- Two of these skids carry a 68 kg vacuum pump that stands loose on a workshop floor. That makes 1,200 a year.
- Datum: x = 0 at the front face of the pump's housing, positive toward the motor; z = 0 at the skid's underside.
- The housing's flat aluminium base rests on the skid at z = 25, from x = 0 to 69. Along the skid's centreline it is at least 28 mm thick.
- Two bought rubber feet, 25 mm across, sit under the skid at x = −145 and x = 210. Each has an M6 stud standing 18 mm up, for a lock nut.
- The oil case in front of the housing hangs at least 1 mm above z = 25, so nothing may rise past that plane.
- Worst load: the hoist sets the pump down tilted and one foot takes half the weight, 334 N.
- Room: 88 mm wide, 700 mm long.
- Damp floor, some spilt oil.

Between feet and housing there are exactly 25 mm, so I use 55 × 25 × 3 mm box tube, sawn, drilled and painted against the damp. A solid bar of that size would weigh three times as much.

The worst bending is at the housing screw nearest the loaded foot, 165 mm away, where the holes weaken the tube: 334 N × 165 mm / 2,540 mm³ = 22 MPa, far below the 235 MPa yield.

Two M8 screws at x = 20 and 55 go up into the housing. Holes of 16 mm in the lower wall let their 13 mm heads through, so they clamp only the upper wall and don't crush the tube.

The foot studs pass 6.6 mm holes in the lower wall and end 4 mm below the upper one. Their nuts go in from the tube's ends. These are cut at 45°, with the top 25 mm shorter at each end, so the front nut sits 17 mm behind the top wall's edge instead of 42 mm. The underside is 442 mm long.

The model, in OpenSCAD:

```openscad
// Rail.

$fn = 96;

CLEAR_M6 = 6.6;
CLEAR_M8 = 9;
FEET_X = [-145, 210];
RAIL_W = 55;
RAIL_H = 25;
RAIL_WALL = 3;
RAIL_X = [-187, 255];
RAIL_MITRE = 45;
RAIL_SCREWS_X = [20, 55];
RAIL_ACCESS_D = 16;

eps = 0.01;
x0 = RAIL_X[0];
x1 = RAIL_X[1];
run = RAIL_H * tan(RAIL_MITRE);
eps_run = eps * tan(RAIL_MITRE);

// Holes up from the underside of the rail.
module holes(xs, d, depth) {
    for (x = xs)
        translate([x, 0, -eps])
            cylinder(d = d, h = depth + 2 * eps);
}

module profile() {
    translate([0, RAIL_H / 2])
        difference() {
            offset(r = RAIL_WALL)
                square([RAIL_W - 2 * RAIL_WALL, RAIL_H - 2 * RAIL_WALL], center = true);
            square([RAIL_W - 2 * RAIL_WALL, RAIL_H - 2 * RAIL_WALL], center = true);
        }
}

// Side view of the rail, with both ends mitred.
module mitred_side() {
    polygon([
        [x0 - eps_run, -eps],
        [x1 + eps_run, -eps],
        [x1 - run - eps_run, RAIL_H + eps],
        [x0 + run + eps_run, RAIL_H + eps]
    ]);
}

module rail() {
    difference() {
        intersection() {
            translate([x0 - eps, 0, 0])
                rotate([90, 0, 90])
                    linear_extrude(height = x1 - x0 + 2 * eps)
                        profile();
            rotate([90, 0, 0])
                linear_extrude(height = 2 * RAIL_W, center = true)
                    mitred_side();
        }
        holes(RAIL_SCREWS_X, CLEAR_M8, RAIL_H);
        holes(RAIL_SCREWS_X, RAIL_ACCESS_D, RAIL_WALL);
        holes(FEET_X, CLEAR_M6, RAIL_WALL);
    }
}

rail();
```
